- Head of a three-jaw air gripper on a robot arm: guides the jaws, closes the air cylinder and takes the hoses. 400 a year; low mass matters.
- Heights are from the robot's mounting face.
- Cylinder: open end at 29 mm, bore 75 mm. Six M5 screws rise through it to 36 mm, 5.8 mm each side of the jaw lines on an 88 mm circle.
- Piston: top stops at 25.8 mm. Its 20 mm stem carries a wedge with three 17.9 mm arms, 59 mm across, moving between 31.8 and 55.3 mm.
- Three hard steel jaws, 120° apart, slide 10 mm. Undersides at 38.33 mm, neck 17.94 mm, foot 24.6 × 8.44 mm.
- Each jaw: about 804 N outward at 71 mm height, 1,094 N down.
- Three M6 mounting screws between the jaws, on the 88 mm circle.
- Two G1/8 ports, 30 mm apart, on one side.
- Coolant and chips.

The head needs low mass, true guides and hard running faces. It is 7075-T6, turned from bar with its spigot and stem bore, then milled and hard-anodised.

The T-slots have an 18 mm neck and a 25 × 8.5 mm foot. The neck's width and the foot's height are 0.065 mm over the jaws, and the coating takes 0.025 mm of it. The metal over the slot's foot is 10.2 mm high, so the lips are stiff when a jaw is pushed up. Under the guides 9.3 mm remains, enough for the M5 screws to engage 7 mm.

The wedge's pocket continues the guides' necks down to 31.3 mm, so the same walls guide its arms and 0.5 mm stays free below. The stem bore is 20.2 mm and only holds a seal. A 74.88 mm spigot with an O-ring centres the cylinder, and a 30 mm boss stops the piston.

Between the arms the top is cut down to a ledge, which saves mass. Drains in the guides and pocket let coolant out.

The part in FreeCAD (millimetres):

```python
"""Body."""

import FreeCAD as App
import Part
from FreeCAD import Vector
import math


class Drilling:
    def __init__(self, drill, depth, size=0, size_depth=0, pitch=0, mouth=0, point=140):
        self.drill, self.depth = drill, depth
        self.size, self.size_depth, self.pitch = size, size_depth, pitch
        self.mouth, self.point = mouth, point


class Seal:
    def __init__(self, bore, cord, depth, width):
        self.bore, self.cord, self.depth, self.width = bore, cord, depth, width


JAW_ANGLES = (90, 210, 330)
PORT_ANGLE = 270
SWITCH_ANGLES = (30, 150)
FLANK_ANGLES = (PORT_ANGLE, *SWITCH_ANGLES)
BORE_D = 75
STEM_D = 20
BOLT_CIRCLE_R = 44
LEAD_IN = 0.4
ANODISE = 0.025  # hard anodising grows by half its thickness, and so takes this much of a bore or a slot
SPIGOT_PLAY = 0.07 + 2 * ANODISE
BARREL_D = 97
BARREL_H = 29
SCREW_OFFSET = 5.8  # the six cylinder screws, to each side of a jaw
MOUNT_HOLE_D = 6.6  # for M6 cap screws into the robot's adapter
SWITCH_OFFSET = 14
SWITCH_SLOT_W = 6.4  # the usual T-slot for magnetic cylinder switches
PORT_X = 15  # left opens, right shuts
PORT_Z = 36.3
PORT = Drilling(8.8, 11.5, 9.728, 7.4, 0.907, 10.6)  # G1/8
AIR_D = 3
RISER_Y = -39.5  # drillings in the barrel's wall
ROOF_FEED_Y = -28  # hole into the upper chamber
BODY_D = 118
BODY_TOP = 57
LEDGE_Z = 43.5
PORT_FACE = BARREL_D / 2
REAR_R = 50
ARM_FOOT_W = 38
ARM_FOOT_FILLET = 8
ARM_W = 35
FLANK_R = 34
FLANK_FILLET = 10
FLANK_BEVEL = 3
FLANK_ROOT_R = 1
GUIDE_FLOOR = 38.3
GUIDE_NECK_W = 18
GUIDE_FOOT_W = 25
GUIDE_FOOT_H = 8.5
GUIDE_FOOT_END = (9.5, 11)  # the foot's slot stops short of the wedge's pads: its end and corner radius
MOUNT_SEAT_W = 11.5
MOUNT_SEAT_Z = 35
SWITCH_WAY_R = 38.5
PUSHER_R = 25.5
PUSHER_HOLE = Drilling(10, 12, mouth=10.4, point=118)  # blind, as for the pins of a spring pusher
PUSHER_LOCK_Z = 52
PUSHER_LOCK = Drilling(2.5, 6, 3, 5, 0.5, 3.6)
RIM_TAP_OFFSET = 22.7
RIM_TAP = Drilling(4.2, 14.5, 5, 11.5, 0.8)  # for a switch bracket; depths from the arm's tip
RIM_SINK = Drilling(RIM_TAP.drill, 3, mouth=8)
RIM_SINK_R = 56
BRACKET_AT = (53, 14.5)  # under each arm, for a proximity switch
BRACKET_TAP = Drilling(2.5, 6.5, 3, 5, 0.5, 3.6)
DRAIN_R = 53.5  # lets chips and coolant out of each guide
DRAIN_D = 5
SCREW_TAP = Drilling(4.2, 13, 5, 11, 0.8, 5.6)  # runs out in the guide's floor
SPIGOT_H = 3
SPIGOT_LEAD = 0.3
BOSS_D = 30  # stops the piston
BOSS_H = 0.2
STEM_BORE_D = STEM_D + 0.2  # only carries the seal: the stem never touches it
POCKET_FLOOR = 31.3
POCKET_R = 31
POCKET_CORNER_R = 6.5  # at its ends, and on the three tips between the guides
POCKET_DRAIN = Drilling(4, 22)  # from the pocket's floor into a switch way
POCKET_DRAIN_Z = POCKET_FLOOR + 1.8
DOWEL_ANGLE = 180  # clocks the cylinder to the body
DOWEL_D, DOWEL_L = 3, 8
DOWEL_SEAT = Drilling(2.8, 5.5, DOWEL_D, DOWEL_L / 2, mouth=3.6)  # H7 for the m6 dowel
GUIDE_SIDES = ((SWITCH_ANGLES[0], 1), (SWITCH_ANGLES[0], -1), (SWITCH_ANGLES[1], 1))  # rear flank and side of each guide's nipple and drain
NIPPLE_OFFSET, NIPPLE_Z = 17, 47.5
NIPPLE_D = 4
NIPPLE_SEAT = Drilling(3.3, 6.5, NIPPLE_D, 5.2, 0.7, 4.6)  # M4
GREASE_WAY = Drilling(2.5, 15.5)  # grooves the guide's roof, and meets the cross hole of the open jaw
ROOF_Z = BARREL_H - SPIGOT_H
BOSS_Z = ROOF_Z - BOSS_H
STEM_SEAL = Seal(20.35, 1.78, 1.52, 2)  # AS568-019
SPIGOT_SEAL = Seal(73, 1, 0.8, 1.4)
FEED_SEAL = Seal(4, 1, 0.8, 6)
STEM_SEAL_Z = 28.5
SPIGOT_SEAL_Z = 27.6
COVER_T = 1.2
COVER_FLANK_R = 18.4
COVER_GAP = 0.3  # over the jaws, and in its recess, where a laser-cut edge needs it
COVER_SCREW_R = 14.75
COVER_TAP = Drilling(2.5, 7.2, 3, 6, 0.5, 4)
COVER_Z = BODY_TOP - COVER_T


def polar(r, angle, across=0):
    """The point r out along a direction, and across to its left."""
    a = math.radians(angle)
    return r * math.cos(a) - across * math.sin(a), r * math.sin(a) + across * math.cos(a)


def side(angle, r):
    """An upright plane that faces outward at r: its x runs across, its y is the height."""
    turn = App.Rotation(Vector(0, 0, 1), angle + 90) * App.Rotation(Vector(1, 0, 0), 90)
    return App.Placement(Vector(*polar(r, angle), 0), turn)


def around(shape, angles):
    """Copies of a shape that lies along x, turned about z to each angle."""
    return [shape.rotated(Vector(0, 0, 0), Vector(0, 0, 1), a) for a in angles]


def polygon_face(points):
    """A flat face from its corners."""
    return Part.Face(Part.makePolygon(points + [points[0]]))


def prism(points, z, height):
    """An upright prism from (x, y) corners."""
    return polygon_face([Vector(x, y, z) for x, y in points]).extrude(Vector(0, 0, height))


def upright_edges(solid):
    """The upright edges of a prism."""
    return [e for e in solid.Edges if e.BoundBox.ZLength > 1]


def axis_distance(edge):
    """How far an edge's centre is from the z axis."""
    return math.hypot(edge.CenterOfMass.x, edge.CenterOfMass.y)


def turned(profile):
    """A solid of revolution about z, from (radius, z) corners."""
    section = polygon_face([Vector(0, r, z) for r, z in profile])
    return section.revolve(Vector(0, 0, 0), Vector(0, 0, 1), 360)


def bored(hole):
    """The room of a Drilling that goes down from z = 0."""
    r, wide = hole.drill / 2, (hole.size or hole.drill) / 2
    mouth = [(hole.mouth / 2, 0), (wide, wide - hole.mouth / 2)] if hole.mouth else [(wide, 0)]
    step = [(wide, -hole.size_depth), (r, -hole.size_depth)] if hole.size else []
    tip = round(r / math.tan(math.radians(hole.point / 2)), 6)
    return turned([(0, 0), *mouth, *step, (r, -hole.depth), (0, -hole.depth - tip)])


def groove(land_r, root_r, z, width):
    """The room of a ring groove centred at height z."""
    return turned([(land_r, z - width / 2), (root_r, z - width / 2), (root_r, z + width / 2), (land_r, z + width / 2)])


def three_arms(width, length, z, height):
    """Three arms along the jaws."""
    arms = around(Part.makeBox(length, width, height, Vector(0, -width / 2, z)), JAW_ANGLES)
    return arms[0].multiFuse(arms[1:]).removeSplitter()


def triangle(flank_r, z, height):
    """A three-sided prism with its corners towards the jaws."""
    return prism([polar(2 * flank_r, a) for a in JAW_ANGLES], z, height)


def pocket_outline(z, height):
    """The wedge's room in the body: the guides' necks, carried on down."""
    outline = three_arms(GUIDE_NECK_W, POCKET_R, z, height)
    return outline.makeFillet(POCKET_CORNER_R, upright_edges(outline))


def foot_outline(z, height):
    """The body below its ledge: full at the ports, cut back between the arms at the rear."""
    rear = Part.makeCylinder(REAR_R, height, Vector(0, 0, z)).rotated(Vector(0, 0, 0), Vector(0, 0, 1), PORT_ANGLE)
    front = prism([(0, 0), polar(BODY_D, JAW_ANGLES[1]), polar(BODY_D, PORT_ANGLE), polar(BODY_D, JAW_ANGLES[2])], z, height)
    outline = rear.multiFuse([three_arms(ARM_FOOT_W, BODY_D, z, height), front]).removeSplitter()
    corners = [e for e in upright_edges(outline) if abs(axis_distance(e) - REAR_R) < 0.01]
    outline = outline.makeFillet(ARM_FOOT_FILLET, corners)
    outline = outline.common(Part.makeCylinder(BODY_D / 2, height, Vector(0, 0, z)))
    return outline.cut(Part.makeBox(BODY_D, BODY_D, height, Vector(-BODY_D / 2, -PORT_FACE - BODY_D, z)))


def rib_outline(z, height):
    """The three-armed rib that carries the guides, before it is trimmed to the body's rim."""
    reach = 2 * FLANK_R + FLANK_FILLET
    outline = triangle(FLANK_R, z, height).fuse(three_arms(ARM_W, reach, z, height)).removeSplitter()
    return outline.makeFillet(FLANK_FILLET, [e for e in upright_edges(outline) if axis_distance(e) < reach])


SCREW_R = math.sqrt(BOLT_CIRCLE_R ** 2 - SCREW_OFFSET ** 2)
SCREW_POINTS = [polar(SCREW_R, a, s * SCREW_OFFSET) for a in JAW_ANGLES for s in (-1, 1)]
MOUNT_POINTS = [polar(BOLT_CIRCLE_R, a) for a in FLANK_ANGLES]
BRACKET_POINTS = [polar(BRACKET_AT[0], a, s * BRACKET_AT[1]) for a in JAW_ANGLES for s in (-1, 1)]
DRAIN_POINTS = [polar(DRAIN_R, a) for a in JAW_ANGLES]
PUSHER_POINTS = [polar(PUSHER_R, a) for a in FLANK_ANGLES]
COVER_POINTS = [polar(COVER_SCREW_R, a) for a in FLANK_ANGLES]
DOWEL_POINT = polar(BOLT_CIRCLE_R, DOWEL_ANGLE)
RIM_TAPS = ((JAW_ANGLES[1], RIM_TAP_OFFSET), (JAW_ANGLES[2], -RIM_TAP_OFFSET))
OPEN_RISER, SHUT_RISER = (-PORT_X, RISER_Y), (PORT_X, RISER_Y)
RISERS, ROOF_FEED = (OPEN_RISER, SHUT_RISER), (PORT_X, ROOF_FEED_Y)
RISER_IN_BODY = Drilling(AIR_D, PORT_Z - BARREL_H)
ROOF_HOLE = Drilling(AIR_D, PORT_Z - ROOF_Z, mouth=2 * AIR_D)
SHUT_WAY = Drilling(3.5, PORT_FACE + ROOF_FEED_Y + 2)
FEED_SEAT = Drilling(FEED_SEAL.width, FEED_SEAL.depth, point=180)
UPWARD = App.Rotation(Vector(1, 0, 0), 180)  # turns a hole or screw to go in from below

# Ledge and bevelled rib, trimmed to the rim
body = Part.makeCylinder(BODY_D, LEDGE_Z - BARREL_H, Vector(0, 0, BARREL_H))
body = body.fuse(rib_outline(LEDGE_Z, BODY_TOP - LEDGE_Z)).removeSplitter()
body = body.makeChamfer(FLANK_BEVEL, [e for e in body.Edges if abs(e.CenterOfMass.z - BODY_TOP) < 0.01])
root = [e for e in body.Edges if abs(e.CenterOfMass.z - LEDGE_Z) < 0.01 and e.Length < BODY_D]
body = body.makeFillet(FLANK_ROOT_R, root)
body = body.common(foot_outline(0, 2 * BODY_TOP))

# Spigot, stem boss and their seal grooves
spigot_r, stem_r, edge = (BORE_D - SPIGOT_PLAY) / 2, STEM_BORE_D / 2, SPIGOT_LEAD
body = body.fuse(turned([(0, BOSS_Z), (BOSS_D / 2, BOSS_Z), (BOSS_D / 2 + BOSS_H, ROOF_Z),
                         (spigot_r - edge, ROOF_Z), (spigot_r, ROOF_Z + edge), (spigot_r, BARREL_H), (0, BARREL_H)]))
body = body.removeSplitter()
body = body.cut(groove(BORE_D / 2, BORE_D / 2 - SPIGOT_SEAL.depth, SPIGOT_SEAL_Z, SPIGOT_SEAL.width))
body = body.cut(turned([(0, BOSS_Z), (stem_r + LEAD_IN, BOSS_Z), (stem_r, BOSS_Z + LEAD_IN), (stem_r, POCKET_FLOOR - LEAD_IN),
                        (stem_r + LEAD_IN, POCKET_FLOOR), (0, POCKET_FLOOR)]))
body = body.cut(groove(stem_r - 1, STEM_D / 2 + STEM_SEAL.depth, STEM_SEAL_Z, STEM_SEAL.width))

# Three T-slots, the wedge's pocket and the cover's recess
neck, roof, (end, end_r) = GUIDE_NECK_W / 2, GUIDE_FLOOR + GUIDE_FOOT_H, GUIDE_FOOT_END
body = body.cut(three_arms(GUIDE_NECK_W, BODY_D, GUIDE_FLOOR, BODY_TOP))
foot = Part.makeBox(BODY_D, GUIDE_FOOT_W, GUIDE_FOOT_H, Vector(end, -GUIDE_FOOT_W / 2, GUIDE_FLOOR))
foot = foot.makeFillet(end_r, upright_edges(foot))
body = body.cut(around(foot, JAW_ANGLES))
lead = polygon_face([Vector(end + end_r, y, z) for y, z in (
    (-neck - LEAD_IN, roof), (neck + LEAD_IN, roof), (neck, roof + LEAD_IN), (-neck, roof + LEAD_IN))])
body = body.cut(around(lead.extrude(Vector(BODY_D, 0, 0)), JAW_ANGLES))
body = body.cut(pocket_outline(POCKET_FLOOR, BODY_TOP))
body = body.cut(triangle(COVER_FLANK_R + COVER_GAP, COVER_Z, BODY_TOP))

# Open counterbores for the mounting screws, and ways to the switch grooves
seat_r, seat_end = MOUNT_SEAT_W / 2, BOLT_CIRCLE_R + 2 * MOUNT_SEAT_W
seat_arc = Part.Arc(Vector(BOLT_CIRCLE_R, -seat_r, MOUNT_SEAT_Z),
                    Vector(BOLT_CIRCLE_R - seat_r, 0, MOUNT_SEAT_Z),
                    Vector(BOLT_CIRCLE_R, seat_r, MOUNT_SEAT_Z)).toShape()
seat_sides = Part.makePolygon([Vector(BOLT_CIRCLE_R, seat_r, MOUNT_SEAT_Z), Vector(seat_end, seat_r, MOUNT_SEAT_Z),
                               Vector(seat_end, -seat_r, MOUNT_SEAT_Z), Vector(BOLT_CIRCLE_R, -seat_r, MOUNT_SEAT_Z)])
seat = Part.Face(Part.Wire([seat_arc] + seat_sides.Edges)).extrude(Vector(0, 0, BODY_TOP))
body = body.cut(around(seat, FLANK_ANGLES))
for d, points in ((MOUNT_HOLE_D, MOUNT_POINTS), (DRAIN_D, DRAIN_POINTS)):
    body = body.cut([Part.makeCylinder(d / 2, GUIDE_FLOOR + 1, Vector(x, y, 0)) for x, y in points])
for s in (-1, 1):
    way = Part.makeBox(REAR_R - SWITCH_WAY_R, SWITCH_SLOT_W, 2 * (LEDGE_Z - BARREL_H),
                       Vector(SWITCH_WAY_R, s * SWITCH_OFFSET - SWITCH_SLOT_W / 2, BARREL_H))
    body = body.cut(around(way, SWITCH_ANGLES))

# Holes from above
for hole, z, points in ((PUSHER_HOLE, BODY_TOP, PUSHER_POINTS), (COVER_TAP, COVER_Z, COVER_POINTS)):
    body = body.cut([bored(hole).translated(Vector(x, y, z)) for x, y in points])

# Holes from below
for hole, z, points in ((SCREW_TAP, BARREL_H, SCREW_POINTS), (BRACKET_TAP, BARREL_H, BRACKET_POINTS),
                        (DOWEL_SEAT, BARREL_H, [DOWEL_POINT]), (FEED_SEAT, BARREL_H, RISERS),
                        (RISER_IN_BODY, BARREL_H, RISERS), (ROOF_HOLE, ROOF_Z, [ROOF_FEED])):
    body = body.cut([bored(hole).transformed(App.Placement(Vector(x, y, z), UPWARD).toMatrix()) for x, y in points])

# Air ports, set-screw hole, grease ways, the pocket's drains and the two holes in the rim
sideways = [(PORT, PORT_ANGLE, PORT_FACE, (s * PORT_X, PORT_Z)) for s in (-1, 1)]
sideways += [(SHUT_WAY, PORT_ANGLE, PORT_FACE, (PORT_X, PORT_Z))]
sideways += [(PUSHER_LOCK, PORT_ANGLE, FLANK_R, (0, PUSHER_LOCK_Z))]
sideways += [(hole, angle, FLANK_R, (s * NIPPLE_OFFSET, NIPPLE_Z)) for angle, s in GUIDE_SIDES for hole in (NIPPLE_SEAT, GREASE_WAY)]
sideways += [(POCKET_DRAIN, angle, SWITCH_WAY_R, (s * SWITCH_OFFSET, POCKET_DRAIN_Z)) for angle, s in GUIDE_SIDES]
sideways += [(RIM_TAP, angle, BODY_D / 2, (across, PORT_Z)) for angle, across in RIM_TAPS]
sideways += [(RIM_SINK, angle, RIM_SINK_R, (across, PORT_Z)) for angle, across in RIM_TAPS]
for hole, angle, r, at in sideways:
    place = side(angle, r) * App.Placement(Vector(*at, 0), App.Rotation())
    body = body.cut(bored(hole).transformed(place.toMatrix()))

result = body.removeSplitter()
Part.show(result)
```
